Turning a toothed spindle with a key sets the pull of a tool balancer; the pawl must then hold 3.0 N m, and lift up to 20° under a passing tooth or a thumb. From its pivot, with x right and y up, the spindle's axis is at (15.5, −19.5) mm, and the 28 mm head has four teeth; the loaded tooth pushes left with a face at x = 16 mm, from y = −8.5 to −5.5 mm, above a root of 1.5 mm radius and a flat running left. The pivot is a screw's 7.5 mm shoulder on a boss, with a 90° head 11.3 mm across that begins 1.55 mm above the boss, the teeth reach from 0.6 mm below the boss's face to 3.2 mm above it, and a 0.8 mm spring tang at (−9.7, 2.5) mm presses clockwise; 20,000 a year, in oil mist.

A flat lever can be blanked in one stroke, so the pawl is 3 mm DC01 sheet, which fits within the height of the teeth. It is case-hardened because the teeth rub under its nose at every setting, and blackened.

The nose meets the tooth about 12.5 mm from the spindle's axis, so it takes 3,000/12.5 = 240 N, or 240/(2.2 × 3) = 36 MPa on its flat. That force passes 7 mm below the pivot and turns the nose further into the tooth, so the spring only has to drop the pawl into place. The nose's corner has a radius of 1.6 mm, just over the tooth's root, so it seats on the face.

The 7.8 mm hole turns freely on the shoulder, and its countersink takes in most of the screw's head. The thumb presses a tail about 12 mm from the pivot to lift the nose, and the spring's tang bears on its edge.

The model, in build123d:

```python
"""Pawl."""

from build123d import *

TOOTH_ROOT = 9.5
TOOTH_FACE = 0.5
TOOTH_R = 1.5
PAWL_AT, PAWL_R, PAWL_T, PAWL_TAIL_R = (-15.5, 19.5), 7.5, 3, 2.3
PAWL_HOLE = 7.8
SCREW_HEAD = 11.3
NOSE = Vector(TOOTH_FACE, TOOTH_ROOT) - Vector(PAWL_AT)
PAWL_OUTLINE = [(NOSE.X, NOSE.Y, TOOTH_R + 0.1), (NOSE.X, NOSE.Y + 4.7, 1.5), (0.5, 10.3, PAWL_R), (-5.6, 6.1, 1.5), (-16.5, 11.4, PAWL_TAIL_R), (-7.6, 0.6, 3), (-7.4, -6.6, 6.5)]


def rounded(corners):
    """A face from corners (x, y) or (x, y, radius)."""
    with BuildSketch(mode=Mode.PRIVATE) as face:
        with BuildLine():
            FilletPolyline([c[:2] for c in corners], radius=[(*c, 0)[2] for c in corners], close=True)
        make_face()
    return face.sketch


with BuildPart() as pawl:
    extrude(rounded(PAWL_OUTLINE), amount=PAWL_T)
    with Locations((0, 0, PAWL_T)):
        CounterSinkHole(PAWL_HOLE / 2, SCREW_HEAD / 2, counter_sink_angle=90)

result = pawl.part
```
